Upper wishbone of a rover's front wheel, built up from this arm and screwed-on hinge lugs. Datum: inner hinge axis y = 0, y outward, x across; the arm's underside is level with both axes.

- Outer hinge axis at y = 175. Two lugs, 9 mm wide, lie under the arm at x = ±41.6: M4 screws at y = 143 and 156, 3 mm dowels at y = 149.5 and 162, standing up 4 mm.
- A 72 mm wide bar swings between these lugs, from y = 165 outwards.
- Inner lugs hang on a backing plate under the arm, which ends at y = 90: M4 threads at (±5.5, 19), (±5.5, 32), (0, 74); 4 mm dowels at (0, 25.5) and (0, 84), standing up 4 mm.
- Two dampers pass through the arm's plane between y = 45 and 75; keep within x = ±16.9 there.
- Kerb blow: 905 N along x at the outer axis.
- Outdoors; two a year.

The dampers force a narrow stem and the wheel's hinge a wide fork, so the arm is a Y cut from flat plate. I choose 6.35 mm aluminium 6061-T6, laser-cut, then drilled and milled in one clamping, since neither laser nor drill can cut the dowels' blind slots.

The stem is 22 mm wide, 5.9 mm clear of each damper. Under the kerb blow the arm works as a beam on its two 4 mm dowels. The moment peaks at the outer one, 905 N x 91 mm = 82 N m, where the arm already widens. Where the stem reaches its full narrowness, at about y = 76, 72 N m remain. On 6.35 x 22² / 6 = 512 mm³ that is 140 MPa, against a yield of about 240.

The fork's opening is 74.2 mm wide, 1.1 mm more than the bar on each side.

The dowel holes are blind, 4.3 mm deep, so no dowel can work out upwards. In each pair one hole is round and the other a slot, 1 mm longer than wide, pointing at it. The slot takes up the spacing error and still sets the angle.

The part in OpenSCAD (millimetres):

```openscad
// Front upper arm.

$fn = 128;

PLATE = 6.35;
LEAD_IN = 0.4;
LUG_DOWEL = 3;
DOWEL = 4;
DOWEL_BLIND = 4;
DOWEL_SLOT = 1;  // the second dowel of each pair stands in a slot this much longer than wide
CLEAR_4 = 4.5;
ARM_L = 175;
BUSH_FLANGE = 1;
PLAY = 0.1;
LUG_SCREWS = [19, 32];
ARM_GAP = 9;
LUG_DOWELS = [13, 25.5];
LUG_W = 9;  // a lug is faced to this width, which sets its hinge's end play
FRONT_FORK = 72;
STEM_W = 22;
STEM_SCREW_X = 5.5;
STEM_DOWELS = [25.5, 84];
STEM_END_SCREW = 74;
BOTH = [-1, 1];
EPS = 0.01;

BLIND_HOLE = DOWEL_BLIND + 0.3;
FORK_DEPTH = 40;
TIP = ARM_L - ARM_GAP;
OUTER_LUG_X = FRONT_FORK / 2 + PLAY + BUSH_FLANGE + LUG_W / 2;
FRONT_LEG = OUTER_LUG_X + 6;

function unit(v) = v / norm(v);
function xy(c) = [c[0], c[1]];

// The points of the arc that rounds corner p, between its neighbours a and b.
function rounded(a, p, b, r) =
    r == 0 ? [p] :
    let (
        u = unit(a - p),
        v = unit(b - p),
        half = acos(u * v) / 2,
        centre = p + unit(u + v) * r / sin(half),
        start = p + u * r / tan(half) - centre,
        from = atan2(start[1], start[0]),
        sweep = sign(cross(p - a, b - p)) * (180 - 2 * half),
        steps = ceil($fn * abs(sweep) / 360)
    )
    [for (i = [0:steps]) centre + r * [cos(from + sweep * i / steps), sin(from + sweep * i / steps)]];

// A closed outline through [x, y, corner radius].
module outline(corners) {
    n = len(corners);
    polygon([
        for (i = [0:n - 1])
            each rounded(xy(corners[(i + n - 1) % n]), xy(corners[i]), xy(corners[(i + 1) % n]), corners[i][2])
    ]);
}

// An outline that is the same on both sides of its y axis.
module symmetric(half) {
    outline(concat(half, [for (i = [len(half) - 1:-1:0]) [-half[i][0], half[i][1], half[i][2]]]));
}

module screw_hole() {
    translate([0, 0, -EPS])
        cylinder(h = PLATE + 2 * EPS, d = CLEAR_4);
}

// The chamfer at the mouth of a bore.
module lead_in(d) {
    translate([0, 0, -EPS])
        cylinder(h = LEAD_IN + EPS, r1 = d / 2 + LEAD_IN + EPS, r2 = d / 2);
}

module bore(d, depth) {
    translate([0, 0, -EPS])
        cylinder(h = depth + EPS, d = d);
}

module dowel_hole(d, depth) {
    bore(d, depth);
    lead_in(d);
}

// With a lead-in. It points at the pair's round hole, so that it only clocks the piece.
module dowel_slot(d, depth) {
    hull()
        for (s = BOTH) translate([0, s * DOWEL_SLOT / 2, 0]) bore(d, depth);
    hull()
        for (s = BOTH) translate([0, s * DOWEL_SLOT / 2, 0]) lead_in(d);
}

// A flat arm from its inner pivot (y = 0) to its fork.
module blank() {
    linear_extrude(PLATE)
        symmetric([
            [STEM_W / 2, ARM_GAP, 2],
            [STEM_W / 2, 80, 10],
            [FRONT_LEG, 126, 4],
            [FRONT_LEG, TIP, 2]
        ]);
}

module opening() {
    x = OUTER_LUG_X - LUG_W / 2;
    translate([0, TIP + 1, -EPS])
        linear_extrude(PLATE + 2 * EPS)
            symmetric([[x, -FORK_DEPTH, FORK_DEPTH - 6], [x, 10, 0]]);
}

module front_upper_arm() {
    difference() {
        blank();
        opening();

        for (s = BOTH) {
            for (y = LUG_SCREWS) {
                translate([s * OUTER_LUG_X, ARM_L - y, 0]) screw_hole();
                translate([s * STEM_SCREW_X, y, 0]) screw_hole();
            }
            translate([s * OUTER_LUG_X, ARM_L - LUG_DOWELS[0], 0]) dowel_hole(LUG_DOWEL, BLIND_HOLE);
            translate([s * OUTER_LUG_X, ARM_L - LUG_DOWELS[1], 0]) dowel_slot(LUG_DOWEL, BLIND_HOLE);
        }
        translate([0, STEM_END_SCREW, 0]) screw_hole();

        translate([0, STEM_DOWELS[0], 0]) dowel_hole(DOWEL, BLIND_HOLE);
        translate([0, STEM_DOWELS[1], 0]) dowel_slot(DOWEL, BLIND_HOLE);
    }
}

front_upper_arm();
```
